This is the skeleton of a microdrone wing that beats about 41° each way at 400 Hz. It carries a 2 µm membrane. 80 a year; the shop can't cut carbon fibre.

From the stroke pivot (x outward) and the pitch axis (y upward):

- The hinge leaf ends at x = 2.85. Its lower edge is y = −0.6, with two teeth 0.2 mm wide and 0.28 mm long at x = 2.1 and 2.55. It is 0.05 mm thick and you lie in its plane.
- A glue face behind you covers x = 1.8 to 2.85, y = −0.6 to −1.05.
- A 0.06 mm second ply, cut to your outline, will back the inner part.
- The tip may reach x = 13, and the bench is at y = −4.4.

The complete wing should weigh about 0.8 mg, or the beat goes out of tune.

At the tip, 11.1 mm out, the acceleration is about 50,000 m/s², so the frame mostly carries itself and weight has to go from the outside first. It is 7075 foil, 0.05 mm thick to lie flush with the hinge leaf, pressed to its second ply and laser cut with it.

A leading spar 0.1 mm wide runs straight to x = 7.8 and then curves down to the tip. Three ribs at 36.5° hold the membrane. They taper from 0.09 to 0.05 mm, because bending is greatest at their roots. A gusset with two windows joins root and spar and tapers out along the spar, whose root bends most.

The root has notches 0.22 mm wide for the teeth, 0.01 mm clear each side, and a shoulder that stops on the leaf's end. I estimate 90 MPa in the ribs and 80 in the spar, still to be tested in fatigue.

The model, in build123d:

```python
"""Wing frame."""

from build123d import *

SKIN = 0.05  # skins of the flexure laminates, and the wing frames
BEAM_R = 0.05  # inside corners as the laser leaves them
HINGE_START = 0.8
HINGE_LENGTH = 2.05
HINGE_END = HINGE_START + HINGE_LENGTH
ROOT_START, ROOT_END, ROOT_TOP, ROOT_BOTTOM = 1.8, 3.0, -0.6, -1.05
TOOTH, TOOTH_DEPTH, TOOTH_PLAY, TEETH_X = 0.2, 0.28, 0.02, (2.1, 2.55)
SHOULDER = 0.3  # the wing's root stops on the leaf's end
GUSSET = [(ROOT_END, ROOT_BOTTOM), (3.25, ROOT_BOTTOM), (4.55, 0.28), (7.8, 0.74), (7.8, 0.82), (3.07, 0.28), (ROOT_END, ROOT_TOP)]
GUSSET_WINDOWS, GUSSET_R = [[(3.35, -0.7), (3.85, -0.2), (3.35, 0.15)], [(3.9, -0.05), (4.35, 0.3), (3.5, 0.2)]], 0.06
SPAR_WIDTH, HEEL_WIDTH, RIB_ROOT, RIB_TIP = 0.1, 0.12, 0.09, 0.05
SPAR = [(3.13, 0.18), (7.8, 0.78), (9.9, 0.7), (11.05, -0.05)]  # a straight and two arcs
RIB_ANGLE = -36.5
RIBS = [((6.85, 0.65), 3.9), ((3.95, -0.17), 4.4), ((2.05, -1.45), 1.8)]  # root and length


def leading_edge():
    with BuildLine() as edge:
        straight = Line(SPAR[0], SPAR[1])
        crown = TangentArc(SPAR[1], SPAR[2], tangent=straight % 1)
        TangentArc(SPAR[2], SPAR[3], tangent=crown % 1)
    return edge.wire()


def wing_heel():
    """The curve from the root into the inner rib."""
    with BuildLine() as edge:
        TangentArc((ROOT_START + HEEL_WIDTH / 2, ROOT_BOTTOM), RIBS[-1][0], tangent=(0, -1))
    return edge.wire()


def wing_outline():
    """Root, gusset, spar and three tapering ribs."""
    with BuildSketch() as outline:
        with Locations((ROOT_START, ROOT_BOTTOM)):
            Rectangle(ROOT_END - ROOT_START, ROOT_TOP - ROOT_BOTTOM, align=Align.MIN)
        with Locations([(x, ROOT_TOP) for x in TEETH_X]):
            RectangleRounded(TOOTH + TOOTH_PLAY, 2 * TOOTH_DEPTH + TOOTH_PLAY, BEAM_R, mode=Mode.SUBTRACT)
        fillet(outline.vertices().group_by(Axis.Y)[-1].sort_by(Axis.X)[1:-1], BEAM_R)
        Polygon(*GUSSET, align=None)
        with Locations((HINGE_END + TOOTH_PLAY / 2, ROOT_TOP)):
            Rectangle(SHOULDER, SHOULDER, align=Align.MIN)
        SlotArc(leading_edge(), SPAR_WIDTH)
        SlotArc(wing_heel(), HEEL_WIDTH)
        for root, length in RIBS:
            with Locations(Location(root, RIB_ANGLE)):
                Polygon((0, -RIB_ROOT / 2), (length, -RIB_TIP / 2), (length, RIB_TIP / 2), (0, RIB_ROOT / 2), align=None)
        for corners in GUSSET_WINDOWS:
            with BuildSketch(mode=Mode.SUBTRACT) as window:
                Polygon(*corners, align=None)
                fillet(window.vertices(), GUSSET_R)
    return outline.sketch


with BuildPart() as frame:
    extrude(wing_outline(), SKIN)

result = frame.part
```
